A 9 V block battery lies flat on the tail of a robot car and has to be held there without rattling. Blocks from different makers are up to 26.5 mm wide and 15.5 to 17.5 mm thick. The mount stands over one cross-shaped hole in the 3.175 mm deck, 7.64 mm tip to tip with 3.3 mm arms, and the block's width is centred on it. A USB plug passes above the block on one side, starting 6.9 mm from the hole's centre and 21 mm above the deck. Pupils change the battery by hand, indoors. Plan for 500 a year.

The 2 mm spread in block thickness calls for a spring, and a thin upright frame keeps clear of the plug. Both come from one outline, laser-cut in 3.175 mm acetal, 35.5 mm wide and 27.5 mm high.

The block rests on a 3.2 mm bar. Two fingers reach in above it, their tips 14.8 mm over the bar when free, so blocks lift them by 0.7 to 2.7 mm. At an estimated 1.6 N/mm each presses with 1.1 to 4.3 N. A slit 1.3 mm wide down each side lets the 1.8 mm finger bend from 8 mm above the bar. The thickest block may leave a slight set, to be tested.

The bar is thin, so the prongs' slot runs only 1 mm into it, and the legs are slimmed to 1.565 mm to bend easily. To change the block, the mount is pulled out of the deck with it.

The part in build123d (millimetres):

```python
"""9V mount. Stands on the deck at y = 0. Its two spring fingers are drawn as cut: the 9 V block lifts them by 0.7 to 2.7, and they press it down with 1.1 to 4.3 N each.
To change the block, the mount is pulled out of the deck with it."""

import math
from build123d import *

T = 3.175  # every plate, beam and clip
CORNER_R = 3.175
PRONG_W, PRONG_L = 7.63, 5.25
PRONG_ROOT_R = 1.98
SLIM_ROOT_R = 2.25  # slimmer legs where only a thin web lies behind the slot
ROOT_MEDIUM = 2.5
ROOT_FLUSH = 1
BARB, LEAD_ANGLE = 0.22, 17.5  # the barb's height and its lead-in
TAKE_UP, CATCH = 0.1, 0.4  # its return ramp starts inside the plate and ends past it, so that it grips thin and thick sheet
SQUARE_BARB = 0.3  # on a mount that goes in once
BARB_AT = T + CATCH
PRONG_TAPER = (PRONG_L - BARB_AT) * math.tan(math.radians(LEAD_ANGLE))
SLIP = 0.1  # play at each side of a part that slides in
BLOCK_W = 26.5
CRADLE_H, CRADLE_BAR, CRADLE_SIDE = 27.5, 3.2, 1.3
FINGER_GAP, FINGER_ROOT, FINGER_T, FINGER_TIP_T, FINGER_TIP = 14.8, 18.6, 1.8, 1.3, (0.6, 2)  # free heights over the bar, thicknesses, and the pad's ends from the middle
FINGER_FOOT, FINGER_SLIT = 8, 1.3  # a slit in each side lengthens its finger's spring
ABOVE = (Align.CENTER, Align.MIN)
SHEET = Plane.XY.offset(-T / 2)  # underside of a flat piece


def mirrored(half):
    """A closed outline from its right half."""
    return [*half, *[(-x, y) for x, y in reversed(half) if x]]


def spot(x, y, turn=0):
    return Location((x, y, 0), (0, 0, turn))


def add_prongs(*places, root=ROOT_MEDIUM, root_r=PRONG_ROOT_R, square=False):
    """A barbed prong pair on the shoulder at each place, pointing along the place's +y. Its return ramps draw the shoulder onto the plate, and a firm pull frees it.
    Square barbs let go only when the tips are pinched."""
    edge, barb = PRONG_W / 2, SQUARE_BARB if square else BARB
    with Locations(*places):
        Polygon(*mirrored([(edge, 0), (edge, BARB_AT if square else T - TAKE_UP), (edge + barb, BARB_AT), (edge + barb - PRONG_TAPER, PRONG_L)]), align=None)
        with Locations((0, PRONG_L - root)):
            SlotOverall(2 * PRONG_L, 2 * root_r, rotation=90, mode=Mode.SUBTRACT)


half, roof = BLOCK_W / 2 + SLIP, CRADLE_H - CRADLE_BAR
pad, root, foot = (CRADLE_BAR + height for height in (FINGER_GAP, FINGER_ROOT, FINGER_FOOT))
back, side = half + FINGER_T, half + FINGER_T + FINGER_SLIT
with BuildPart() as mount:
    with BuildSketch(SHEET):
        RectangleRounded(2 * (side + CRADLE_SIDE), CRADLE_H, CORNER_R, align=ABOVE)
        with BuildSketch(mode=Mode.SUBTRACT) as window:
            finger = [(FINGER_TIP[1], pad), (FINGER_TIP[0], pad), (FINGER_TIP[0], pad + FINGER_TIP_T), (FINGER_TIP[1], pad + FINGER_TIP_T), (back, root + FINGER_T + 0.5)]
            Polygon(*mirrored([(half, CRADLE_BAR), (half, root), *finger, (back, foot), (side, foot), (side, roof)]), align=None)
            for height, radius in ((root, 1), (root + FINGER_T + 0.5, 2), (foot, 0.6), (roof, 1.5)):
                fillet(window.vertices().filter_by_position(Axis.Y, height - 0.01, height + 0.01), radius)
        add_prongs(spot(0, 0, 180), root=ROOT_FLUSH, root_r=SLIM_ROOT_R)
    extrude(amount=T)

result = mount.part
```
